- Top of an outrunner motor's rotor: joins magnet ring, shaft and propeller.
- Datum: upper face of the shaft's collar, z = 0.
- Shaft: 4 mm, pressed in from below up to the collar, reaching z = 13.3. It has a flat at z = 7.3 for an M3 set screw.
- Steel magnet ring: 46 mm outside, 43 mm bore at its top, which lies at z = 2.3. It is bonded on.
- Propeller: seats at z = 9.8, centred by the shaft, with two M3 screws 12 mm apart that enter 6 mm.
- Stator coils end at z = -1 and need cooling air.
- Thrust 22 N upward, torque 0.5 N m, up to 6,000 rpm; must run true.
- 800 a year, for dry outdoor use.

Runout matters most at 6,000 rpm, so the spigot for the magnet ring and the bore for the shaft are turned in one chucking. The spigot is 42.96 mm, which leaves 0.02 mm a side for adhesive, and a shoulder sets the ring's height.

The bore is 3.97 mm for a press on the 4 mm shaft, over 9.8 mm of length. Thrust pulls the bell away from the collar, so the press fit and set screw must hold 22 N. Torque goes directly into the two propeller screws: 0.5 / 0.012 = 42 N on each.

Between a 20 mm hub and the rim, six spokes 4 mm wide leave windows for air over the coils. The crown rises toward the hub, so the spokes are deepest where they bend most. 6061 keeps the turning mass low.

The part in OpenSCAD (millimetres):

```openscad
// Bell. Heights count from the underside of the motor's base: the brief's z = 0 is BELL_FLOOR, 25.2 here.

$fn = 180;

CAN_D = 46;
CAN_BORE = 44;
CAN_Z = [5.5, 27.5];
SHAFT_D = 4;
SPIGOT_D = 43;
BELL_FLOOR = 25.2;
BELL_RIM = 28.5;
BELL_CROWN = 30;
BELL_HUB = 20;
BELL_TOP = 35;
SET_SCREW_Z = 32.5;
PROP_SCREW = 6;
PRESS = 0.03;
eps = 0.01;

PROP_SCREWS = [[-PROP_SCREW, 0], [PROP_SCREW, 0]];

module bell_windows() {
    offset(r = 2.6) offset(delta = -2.6)
        difference() {
            circle(CAN_BORE / 2 - 2);
            circle(BELL_HUB / 2 + 1.5);
            for (a = [0, 120, 240])
                rotate(a) square([CAN_D, 4], center = true);
        }
}

spigot = SPIGOT_D / 2 - 0.02;
hub = BELL_HUB / 2;
bore = (SHAFT_D - PRESS) / 2;

module bell() {
    difference() {
        // The closed (radius, z) outline of a round piece.
        rotate_extrude()
            polygon([
                [bore, BELL_FLOOR + 0.4], [bore + 0.4, BELL_FLOOR],
                [spigot - 0.3, BELL_FLOOR], [spigot, BELL_FLOOR + 0.3],
                [spigot, CAN_Z[1]], [CAN_D / 2, CAN_Z[1]],
                [CAN_D / 2, BELL_RIM - 0.5], [CAN_D / 2 - 0.5, BELL_RIM],
                [hub, BELL_CROWN], [hub, BELL_TOP - 0.3],
                [hub - 0.3, BELL_TOP], [bore, BELL_TOP]
            ]);

        linear_extrude(BELL_TOP) bell_windows();

        // M3, 12 apart, the standard propeller face
        for (p = PROP_SCREWS)
            translate([p[0], p[1], BELL_FLOOR - eps])
                cylinder(r = 1.5, h = BELL_TOP - BELL_FLOOR + 2 * eps);

        // M3
        translate([0, 0, SET_SCREW_Z])
            rotate([-90, 0, 0])
                cylinder(r = 1.5, h = hub + 1);
    }
}

bell();
```
